Valves and electronics of an underwater robot sit in a steel box that is open at the top. The opening needs a removable cover. Datum: the centre of the opening.

- The opening is 499 × 364 mm, with a flat rim 32 wide round it, 563 × 428 outside.
- A rubber gasket of the rim's shape lies between, 3 mm thick and 2.5 when fitted.
- The rim has 18 blind M6 threads on a rectangle of 529 × 394: six equally spaced along each long side, five along each short side, corners shared.
- Water presses from outside with 1 bar at 10 m. A burst hose can press from inside with up to 1 bar.
- It must not yield below 3 bar.
- It comes off for service with hand tools and is often stored wet.
- 40 a year.

Strength against pressure decides the thickness. Taken as a plate resting on the edges of the opening, an 8 mm sheet sees 0.1 × 0.44 × (364 / 8)² = 91 MPa at 1 bar, so S355 yields at about 3.9 bar. A 6 mm sheet would yield at 2.2 and miss the 3 bar asked for.

At 8 mm a flat plate needs no ribs, so the lid is one laser cut with its edges broken for the paint. It weighs 15 kg, which one person can lift off. The outline follows the rim, 563 × 428 with 6 mm corners, so that nothing overhangs.

The 18 holes are 6.6 for M6. One bar from inside lifts the lid with 18 kN, or 1 kN a screw. Their spacing of about 100 mm keeps the gasket pressed between them.

The model, in FreeCAD:

```python
"""Lid."""

import FreeCAD as App
import Part
from FreeCAD import Vector

CLEAR = {4: 4.5, 6: 6.6, 8: 9, 10: 11, 12: 13.5, 20: 22}  # clearance holes
BODY_REAR = -380
BODY_FRONT = 175
BODY_HALF = 210
LID_OVER = 4
LID_INSET = 17
LID_T = 8
LID_L, LID_W = BODY_FRONT - BODY_REAR + 2 * LID_OVER, 2 * (BODY_HALF + LID_OVER)
LID_SCREWS = [((LID_L - 2 * LID_INSET) * (i / 5 - 0.5), (LID_W - 2 * LID_INSET) * (j / 4 - 0.5))
              for i in range(6) for j in range(5) if i in (0, 5) or j in (0, 4)]


def holes(places, d):
    return [Part.makeCylinder(d / 2, t + 2, Vector(x, y, -1)) for x, y in places]


t = LID_T
hole_d = CLEAR[6]

plate = Part.makeBox(LID_L, LID_W, t, Vector(-LID_L / 2, -LID_W / 2, 0))
corners = [e for e in plate.Edges if e.BoundBox.ZLength > t / 2]
plate = plate.makeFillet(6, corners)

result = plate.cut(holes(LID_SCREWS, hole_d))
Part.show(result)
```
